At the tip of a steady-rest arm this part shields the work roller from chips, carries a thin scraper and sprays coolant behind it. Measured from the roller's axis, forward along the tip and outward from the work, the 59.6 mm thick tip ends in a 33.5 mm radius and has an outer flat at 33.5 mm that runs back to -64.5 mm; coolant at 10 bar leaves that flat at -55.5 mm, and two M8 threads point 15 degrees outward of forward, 20.5 mm to each side of the middle. On the smallest work the opposite arm's guard comes as near as a mirror plane 41.3 mm from the axis, 48 degrees inward of forward; with the rest shut empty that plane is 40.3 mm away, at 47.5 degrees; 400 a year.

A guard that carries coolant needs thickness for drillings, so it is milled from a C45 block and blackened, not bent from sheet.

It hugs the tip with 13.5 mm of steel on top and in front. A 6.8 mm drilling runs along the middle of the top and leaves 3.3 mm on each side. A 5 mm one drops behind the front and feeds a 2.5 mm nozzle at the lower edge, aimed at the work just in front of the roller. Plugs close both mouths. An O-ring in a 9 mm recess seals the inlet against the arm.

The underside slopes at 48.5 degrees as a flat seat for the scraper, with two M4 threads. On the smallest work its inner corner stays 1.9 mm from the mirror plane, so two guards clear each other by 3.8 mm. With the rest shut empty they clear by 1.9 mm, and the heads of the scrapers' screws by only 0.8 mm.

Two M8 screws sit in 17 mm counterbores with 5 mm of steel under their heads, which end 0.5 mm below the front.

CAD program (CadQuery, mm):

```python
"""Chip guard."""

from math import cos, radians, sin, sqrt, tan
import cadquery as cq

TAP_DRILL = {3: 2.5, 4: 3.3, 5: 4.2, 6: 5, 8: 6.8, 10: 8.5}
CLEAR = {3: 3.4, 4: 4.5, 6: 6.6, 8: 9}
CORNER_BREAK_R = 0.5  # the radius on the corners of milled outlines


def polar(radius, angle, about=(0, 0)):
    return (about[0] + radius * cos(radians(angle)), about[1] + radius * sin(radians(angle)))


ARM_HALF = 29.8
TIP_R = 33.5
BACK_END_U = -64.5
PLATE_SEAT = 23.5  # from a roller's axis to the seat of its wiper
LOCK_ANGLE, LOCK_Z = 15, 20.5  # guard screws, and behind them the set screws of the roller pin
FLUSH_D = 4
FLUSH_U, FLUSH_RECESS = -55.5, (9, 1.15)  # where the coolant passes from the arm to the guard, and the width and depth of the O-ring's recess there
GUARD_DRILLINGS = [(6, 5.6, 54.5), (8, 8, 93.5)]  # behind the front and under the top: the plug's size, its thread, and the depth
NOZZLE_D, NOZZLE_AT, NOZZLE_L = 2.5, 2.6, 27
GUARD_TOP_V, GUARD_FRONT = 47, 47
GUARD_CHIN, GUARD_CHIN_ANGLE = (27.9, -27.9), 48.5
GUARD_SINK_D, GUARD_SEAT = 17, 38.5
GUARD_DEBURR = 0.2  # the counterbores lie close to the side faces
SCRAPER_THREAD = 7
SCRAPER_SCREW = 19.5
SCRAPER_SLOT_Z = 22
FORWARD = (1, 0, 0)


def heading(angle):
    return (*polar(1, angle), 0)


def hole(at, way, d, depth, lead_in=0.0, ahead=0):
    """It starts so far ahead of a slanting face."""
    plane = cq.Plane(origin=at, xDir=(0, 0, 1), normal=way)
    tool = cq.Workplane(plane).workplane(offset=-ahead).circle(d / 2).extrude(depth + ahead)
    if lead_in:
        tool = tool.union(cq.Workplane(obj=cq.Solid.makeCone(d / 2 + lead_in, d / 2, lead_in, cq.Vector(*at), cq.Vector(*way))))
    return tool


def drill_point(at, way, d, depth, angle=118, ahead=0):
    """A blind hole with the cone that its drill leaves."""
    end = cq.Vector(*at) + cq.Vector(*way) * depth
    point = cq.Solid.makeCone(d / 2, 0, d / 2 / tan(radians(angle / 2)), end, cq.Vector(*way))
    return hole(at, way, d, depth, ahead=ahead).union(cq.Workplane(obj=point))


def drilled_depth(d, thread):
    """A tap needs two pitches of hole below its thread."""
    return thread + 2 * (d - TAP_DRILL[d])


def tapped(at, way, d, thread):
    return hole(at, way, TAP_DRILL[d], drilled_depth(d, thread)).union(hole(at, way, d, thread))


TIP_END_U = sqrt(TIP_R**2 - PLATE_SEAT**2)


def guard_corners():
    """Top front corner, and the corner where the front meets the chin."""
    c, s = polar(1, LOCK_ANGLE)
    along = (GUARD_FRONT - GUARD_CHIN[0] * c - GUARD_CHIN[1] * s) / cos(radians(GUARD_CHIN_ANGLE - LOCK_ANGLE))
    return ((GUARD_FRONT - GUARD_TOP_V * s) / c, GUARD_TOP_V), polar(along, GUARD_CHIN_ANGLE, GUARD_CHIN)


GUARD_WAY_V, GUARD_DROP = (TIP_R + GUARD_TOP_V) / 2, (TIP_R + GUARD_FRONT) / 2
GUARD_INLET = (FLUSH_U, TIP_R, 0), (0, 1, 0)
GUARD_WAYS = [(((GUARD_DROP - GUARD_TOP_V * sin(radians(LOCK_ANGLE))) / cos(radians(LOCK_ANGLE)), GUARD_TOP_V, 0), heading(LOCK_ANGLE - 90)), ((BACK_END_U, GUARD_WAY_V, 0), FORWARD)]
NOZZLE = (*polar(NOZZLE_AT, GUARD_CHIN_ANGLE + 90, GUARD_CHIN), 0), heading(GUARD_CHIN_ANGLE)

top_corner, front_corner = guard_corners()
guard = (
    cq.Workplane("XY", origin=(0, 0, -ARM_HALF))
    .moveTo(0, TIP_R)
    .lineTo(BACK_END_U, TIP_R)
    .lineTo(BACK_END_U, GUARD_TOP_V)
    .lineTo(*top_corner)
    .lineTo(*front_corner)
    .lineTo(*GUARD_CHIN)
    .lineTo(TIP_END_U, -PLATE_SEAT)
    .threePointArc((TIP_R, 0), (0, TIP_R))
    .close()
    .extrude(2 * ARM_HALF)
    # every corner but the one where the arc runs smoothly into the underside
    .edges("|Z")
    .filter(lambda e: abs(e.Center().x) > 1)
    .fillet(CORNER_BREAK_R)
    .faces("|Z")
    .edges()
    .chamfer(GUARD_DEBURR)
)

for side in (1, -1):
    mouth = (*polar(GUARD_FRONT, LOCK_ANGLE), side * LOCK_Z)
    guard = guard.cut(hole(mouth, heading(180 + LOCK_ANGLE), CLEAR[8], GUARD_FRONT - TIP_R + 2))
    guard = guard.cut(hole(mouth, heading(180 + LOCK_ANGLE), GUARD_SINK_D, GUARD_FRONT - GUARD_SEAT, GUARD_DEBURR))
    scraper_screw = (*polar(SCRAPER_SCREW, GUARD_CHIN_ANGLE, GUARD_CHIN), side * SCRAPER_SLOT_Z)
    guard = guard.cut(tapped(scraper_screw, heading(GUARD_CHIN_ANGLE + 90), 4, SCRAPER_THREAD))

guard = guard.cut(hole(*GUARD_INLET, *FLUSH_RECESS))
guard = guard.cut(hole(*GUARD_INLET, FLUSH_D, GUARD_WAY_V - TIP_R))
for way, (d, thread, depth) in zip(GUARD_WAYS, GUARD_DRILLINGS):
    guard = guard.cut(drill_point(*way, TAP_DRILL[d], depth, ahead=1))
    guard = guard.cut(hole(*way, d, thread, ahead=1))
guard = guard.cut(hole(*NOZZLE, NOZZLE_D, NOZZLE_L, ahead=1))

result = guard
```
